- One of two flat cheeks at the elbow of a lamp's arm. Two bars come up from below and two leave above; the cheeks keep their pivots in place.
- Datum: the first lower bar's pivot, x backwards, away from the lamp's head, y up.
- Second lower bar: (25, 23.5). Upper bars: (-11.5, 10) and (-1.5, 47).
- All four are M4 screws, squeezed with 110 N. A nylon washer 10 mm across rubs on the inner face at each.
- Play at the pivots must stay small, or the bars lose their parallel motion.
- Load: 1,600 N mm between upper and lower bars, up to 80 N at a hole.
- In view and within reach of hands.
- Two per lamp, 60,000 a year.

A flat part with four holes in a fixed pattern, 60,000 times a year, suits a compound die: outline and holes are cut in one stroke, so the pivots keep their pitch. I use DC01 steel, 1.5 mm thick. At 80 N an M4 screw bears on the hole with only 13 MPa.

The holes are 4.3 mm, the fine clearance for M4, to limit play. Round each one the outline stays at least 5 mm from the centre, so the whole washer has steel behind it. That also leaves 2.9 mm or more between hole and edge, enough for clean piercing. Every corner of the outline is rounded. Tumbling takes off the burr and powder coat finishes it. The plate is flat with no handed feature, so one die serves both sides.

The part in OpenSCAD (millimetres):

```openscad
// Elbow plate.

$fn = 96;

PLATE_T = 1.5;
PIVOT_HOLE = 4.3;
// short sides of the two parallelograms
LOWER_LINK = [25, 23.5];
UPPER_LINK = [10, 37];
KNEE = [-11.5, 10];  // from the first lower bar's pivot to the first upper one's
ELBOW_OUTLINE = [
    [1.5, -9.5, 5.5], [11, 4, 15], [33.5, 19, 10], [31, 50, 19],
    [-8, 54, 6.5], [-10, 21, 15], [-20.5, 9, 5.5], [-8, 1.5, 3]
];
ELBOW_HOLES = [[0, 0], LOWER_LINK, KNEE, KNEE + UPPER_LINK];

function xy(c) = [c[0], c[1]];
function unit(v) = v / norm(v);

// The points of the arc with radius r that rounds corner p between its neighbours.
function rounded(previous, p, next, r) =
    r == 0 ? [p] :
    let (
        a = unit(previous - p),
        b = unit(next - p),
        half = acos(a * b) / 2,
        centre = p + unit(a + b) * r / sin(half),
        from = p + a * r / tan(half) - centre,
        start = atan2(from[1], from[0]),
        sweep = sign(b[0] * a[1] - b[1] * a[0]) * (180 - 2 * half),
        steps = ceil(abs(sweep) * $fn / 360)
    )
    [for (i = [0 : steps])
        let (t = start + sweep * i / steps)
        centre + r * [cos(t), sin(t)]];

// A face with straight sides; each corner is [x, y, radius].
module outline(corners) {
    n = len(corners);
    polygon([
        for (i = [0 : n - 1])
            each rounded(
                xy(corners[(i + n - 1) % n]),
                xy(corners[i]),
                xy(corners[(i + 1) % n]),
                corners[i][2]
            )
    ]);
}

linear_extrude(PLATE_T)
    difference() {
        outline(ELBOW_OUTLINE);
        for (p = ELBOW_HOLES)
            translate(p)
                circle(d = PIVOT_HOLE);
    }
```
